- Carries a servo motor under a cast robot arm and sets the tension of both its belts.
- Datum: the motor's axis; x toward the elbow. The shaft points up through the part.
- The arm has a flat recess 8 deep, from x = −225 to 125 and 257 wide, round an opening of 290 x 208 centred at x = −42. M8 threads stand at x = −190, −42 and 90, y = ±116.
- Motor: spigot 130, four M10 screws from below on a 165 circle, 12 kg.
- The short belt, toward +x, is tightened by moving the motor up to 4 mm either way.
- The long belt, toward −x, has a roller at (−120, 51) with an M8 thread in its foot. It needs 10 mm of travel each way in y.
- The motor's cable, up to 14 thick with its grommet in a 20 mm hole, passes at (0, −90).
- Belts pull about 1 kN on the shaft, 90 above the flange. 60 a year.

Two belts share one motor, so they need two adjustments, the second of which doesn't disturb the first. The plate slides in six slots by 4 mm each way and tightens the short belt. Then the roller slides in a cross slot, 10 mm each way, and takes up the long one.

The plate is 340 x 256 mm. It closes the opening and keeps 1 mm to the recess's ends at full travel.

It is 10 mm S235, so the M10 motor screws get a full diameter of thread without inserts. The belts' 90 N·m bends it beside the motor's seat, where 106 mm of width is left: about 51 MPa.

Outline, slots and rough hole are laser-cut. The spigot's seat is then bored to 130 H7, because a laser edge can't hold the shaft in place; the motor's flange, flat against the plate, holds it square. The cable has its own 20 mm hole, so the plug stays outside, where it can be reached.

CAD program (CadQuery, mm):

```python
"""Arm motor plate. x = 0 is the axis of the arm's shoulder, so the motor's axis stands at x = 990; the motor's flange bears on z = 0 from below."""

from math import asin, atan2, cos, hypot, pi, radians, sin, sqrt
import cadquery as cq

ARM_LINK = 1300
ARM_MOTOR = dict(frame=150, spigot=130, pcd=165, m=10, socket=15)
AT10 = dict(pitch=10, back=1.15, roller=80)
SMALL_TEETH = 28
LARGE_TEETH = 56
DRIVE_TENSIONER = dict(throw=10)


def polar(r, angle, at=(0, 0)):
    return at[0] + r * cos(radians(angle)), at[1] + r * sin(radians(angle))


def ring(pcd, count, start=0, at=(0, 0)):
    return [polar(pcd / 2, start + 360 * k / count, at) for k in range(count)]


def grid(xs, ys):
    return [(x, y) for x in xs for y in ys]


def both(value):
    return -value, value


def motor_bolts(motor, at=(0, 0)):
    return ring(motor["pcd"], 4, 45, at)


def pitch_radius(teeth, profile):
    return teeth * profile["pitch"] / (2 * pi)


def belt_length(wheels):
    """The length of a loop, counter-clockwise round wheels (x, y, radius; a roller on its back has a negative one)."""
    headings = []
    for (x0, y0, r0), (x1, y1, r1) in zip(wheels, wheels[1:] + wheels[:1]):
        apart = hypot(x1 - x0, y1 - y0)
        headings.append((atan2(y1 - y0, x1 - x0) - asin((r1 - r0) / apart), sqrt(apart ** 2 - (r1 - r0) ** 2)))
    return sum(abs(r) * (((after - before) * r / abs(r)) % (2 * pi)) + run
               for (_, _, r), (before, _), (after, run) in zip(wheels, headings[-1:] + headings[:-1], headings))


def belt_roller(profile, first, second, apart, teeth, roller_x):
    """Where the roller stands on a belt of so many teeth from a pulley at the origin to one on +x, pressed in from -y until it is tight."""
    wheels = [(0, 0, pitch_radius(first, profile)), (apart, 0, pitch_radius(second, profile))]
    bend = -profile["roller"] / 2 - profile["back"]
    slack, tight = bend - wheels[0][2] - (wheels[1][2] - wheels[0][2]) * roller_x / apart + 2, 0
    for _ in range(40):
        roller = (roller_x, (slack + tight) / 2)
        trial = [wheels[0], (*roller, bend), wheels[1]]
        slack, tight = (roller[1], tight) if belt_length(trial) < teeth * profile["pitch"] else (slack, roller[1])
    return roller


CABLE_BUSH = 20
ARM_MOTOR_X = ARM_LINK - 310
ARM_PLATE = (770, 1110, -128, 128)
ARM_PLATE_T = 10
ARM_PLATE_TRAVEL = 4
ARM_HATCH_AT = (948, 0)
ARM_PLATE_SCREWS, SCREW_SLOT = grid([800, ARM_HATCH_AT[0], 1080], both(116)), 8.4
SHOULDER_ROLLER = belt_roller(AT10, SMALL_TEETH, LARGE_TEETH, ARM_MOTOR_X, 241, 120)
SHOULDER_ROLLER_AT = (ARM_MOTOR_X - SHOULDER_ROLLER[0], -SHOULDER_ROLLER[1])
ARM_CABLE_AT = (ARM_MOTOR_X, -ARM_MOTOR["frame"] / 2 - ARM_MOTOR["socket"])


def arm_plate():
    """It slides in its slots to tighten the elbow belt; then the roller slides in the cross slot to tighten the shoulder belt."""
    x0, x1, y0, y1 = ARM_PLATE
    return (
        cq.Workplane("XY")
        .moveTo((x0 + x1) / 2, (y0 + y1) / 2)
        .rect(x1 - x0, y1 - y0)
        .extrude(ARM_PLATE_T)
        .edges("|Z")
        .fillet(14)
        # motor spigot, with a lead on the flange's side
        .pushPoints([(ARM_MOTOR_X, 0)])
        .circle(ARM_MOTOR["spigot"] / 2)
        .cutThruAll()
        .faces("<Z")
        .edges("%CIRCLE")
        .edges(cq.selectors.RadiusNthSelector(-1))
        .chamfer(0.5)
        # slots for the plate's screws and the roller
        .pushPoints(ARM_PLATE_SCREWS)
        .slot2D(2 * ARM_PLATE_TRAVEL + SCREW_SLOT, SCREW_SLOT)
        .cutThruAll()
        .pushPoints([SHOULDER_ROLLER_AT])
        .slot2D(2 * DRIVE_TENSIONER["throw"] + SCREW_SLOT, SCREW_SLOT, 90)
        .cutThruAll()
        # motor bolts and cable bush
        .pushPoints(motor_bolts(ARM_MOTOR, (ARM_MOTOR_X, 0)))
        .circle(ARM_MOTOR["m"] / 2)
        .cutThruAll()
        .pushPoints([ARM_CABLE_AT])
        .circle(CABLE_BUSH / 2)
        .cutThruAll()
    )


result = arm_plate()
```
